A delivery robot's sheet-metal locker has a control console in its rear wall. The console's back and its cables must be kept apart from the parcels in the two rear compartments. Datum: the inside of the rear wall, at floor level in the middle.

- Floor and ceiling: flat aluminium sheet, 570 mm apart. The rear wall is lowered into place last.
- Console opening: 290 wide, 260 high, its middle 390 above the floor. Switches behind it reach 45 mm in.
- Cables rise through a floor hole 125 mm to one side, 46 mm ahead of the wall. Its grommet is 46 across.
- The next cross wall stands 371 mm ahead, and parcels need 270 mm of that.
- An upright partition on the centre line ends against this part.
- Parcels will bump against it. 60 a year.

The job is a closed shaft from floor to ceiling that takes little from the parcels. One sheet bent into a U does it, with the rear wall as the fourth side: two bends and no seam facing the compartments. It is 2 mm aluminium 5052, which bends without cracking and welds to the floor and ceiling.

The grommet settles the depth. Its far edge lies 69 mm from the wall, so the shaft is 71 mm deep inside. That also leaves 26 mm behind the switches for their wires, and 298 mm for parcels.

The U is 340 mm wide, so there are 23 mm on each side of the console opening. Its height is the full 570 mm, so nothing can be hooked over the top. The two free edges stop 0.5 mm short of the rear wall, which can then come down without scraping.

The model, in FreeCAD:

```python
"""Console duct. The origin is at floor level, in the middle of the face toward the parcels, 73 mm ahead of the inside of the rear wall; +y points to that wall."""

import FreeCAD as App
import Part
from FreeCAD import Vector

LOCKER_REAR = 575
SHEET = 2
FLOOR_Z = 540
CEILING_Z = 1110
DUCT_HALF, DUCT_Y = 170, 500

LOCKER_HIGH = CEILING_Z - FLOOR_Z


def block(half, front, length, radius):
    """A block of the duct's height, with its two upright edges at the front rounded."""
    box = Part.makeBox(2 * half, length, LOCKER_HIGH, Vector(-half, front, 0))
    edges = [e for e in box.Edges
             if e.BoundBox.ZLength > LOCKER_HIGH / 2 and abs(e.CenterOfMass.y - front) < 0.01]
    return box.makeFillet(radius, edges)


deep = LOCKER_REAR - SHEET - 0.5 - DUCT_Y

# bends are square, with an inner radius of one thickness
outside = block(DUCT_HALF, 0, deep, 2 * SHEET)
inside = block(DUCT_HALF - SHEET, SHEET, deep, SHEET)
duct = outside.cut(inside)

result = duct
Part.show(result)
```
